- Job: the threaded air port in the plastic roof of a soft gripper, and the only thing the gripper hangs from.
- Datum: its top face.
- A stem screws in from above: M10 × 1, its shoulder 10 mm above the nose's end. When tight, that shoulder must stand 2.0 mm above the datum, because it squeezes a rubber seal there. The nose's end is a ring, 8.6 mm outside and up to 6.5 mm inside.
- Tightening torque: 2 N m, many times over its life.
- The plastic boss round it is 20 mm across and runs from 1.5 to 9.5 mm below the datum. The insert must neither turn nor pull out.
- Air passes on downward; the stem's own bore is 4.2 mm or more.
- 3,000 a year, on lathes without driven tools.

A hard stop is the surest way to hold that 2.0 mm, so the nose seats on a floor 8 mm below the top face. Top face and floor are cut in one chucking, since the distance between them sets the squeeze.

At 2 N m the nose presses with roughly 2 / (0.2 × 0.010) = 1,000 N. The floor is 1.5 mm thick. The lever is longest under a stem bored 4.2 mm, which bears from 8.6 mm in to the floor's 5 mm hole, 6.8 mm across on average: (10.3 − 6.8) / 2 = 1.75 mm. Bent at the 10.3 mm relief, the floor then sees roughly 6 × 1,000 × 1.75 / (32 × 1.5²) = 146 MPa, which drawn brass bar bears. A 5 mm hole in it passes the air.

It is turned from 14 mm hexagon bar. The barrel is brought down to 13 mm, and a 5 mm length of the hexagon is left, 3 mm below the top. This flange keeps the insert from turning and from pulling out, and needs no milling. The relief above the floor, 1.5 mm long, lets the thread be screw-cut in brass right down to where it is needed.

The model, in CadQuery:

```python
"""Port insert. M10 x 1, screw-cut into a relief above the floor. Origin: the middle of the top face."""

import math
import cadquery as cq

COLLAR_H = 1.5
PORT_D = 10
NOSE_L = 10
HEX_CHAMFER = 30
HEX_LAND = 0.96
COLLAR_SQUEEZE = 0.5
INSERT_D, INSERT_SUNK, INSERT_FLOOR, INSERT_BORE = 13, 1, 1.5, 5
PORT_DEPTH = NOSE_L + COLLAR_SQUEEZE - COLLAR_H - INSERT_SUNK
PORT_RELIEF_D, PORT_RELIEF_L = 10.3, 1.5
INSERT_L = PORT_DEPTH + INSERT_FLOOR
FLANGE_AF, FLANGE_T, FLANGE_DEPTH = 14, 5, 3  # a hexagon, which takes the spanner's torque into the plastic boss


def insert_blank():
    """The insert's outside: a barrel with a hexagon flange."""
    flange = hexagon(FLANGE_AF, FLANGE_T).translate((0, 0, -FLANGE_DEPTH - FLANGE_T))
    return cq.Workplane("XY").circle(INSERT_D / 2).extrude(-INSERT_L).union(flange)


def hexagon(af, height, bevelled=(True, True)):
    """A length of hexagon bar on z = 0, its corners on x and turned off below and above."""
    land, reach = HEX_LAND * af / 2, 0.6 * af
    low, high = ((reach - land) * math.tan(math.radians(HEX_CHAMFER)) * cut for cut in bevelled)
    turned = (
        cq.Workplane("XZ")
        .polyline([(0, 0), (land, 0), (reach, low), (reach, height - high), (land, height), (0, height)])
        .close()
        .revolve(360, (0, 0, 0), (0, 1, 0))
    )
    return cq.Workplane("XY").polygon(6, af / math.cos(math.radians(30))).extrude(height).intersect(turned)


port = cq.Workplane("XY").circle(PORT_D / 2).extrude(-PORT_DEPTH)
relief = cq.Workplane("XY", origin=(0, 0, -PORT_DEPTH)).circle(PORT_RELIEF_D / 2).extrude(PORT_RELIEF_L)
bore = cq.Workplane("XY").circle(INSERT_BORE / 2).extrude(-INSERT_L)

result = insert_blank().cut(port).cut(relief).cut(bore)
```
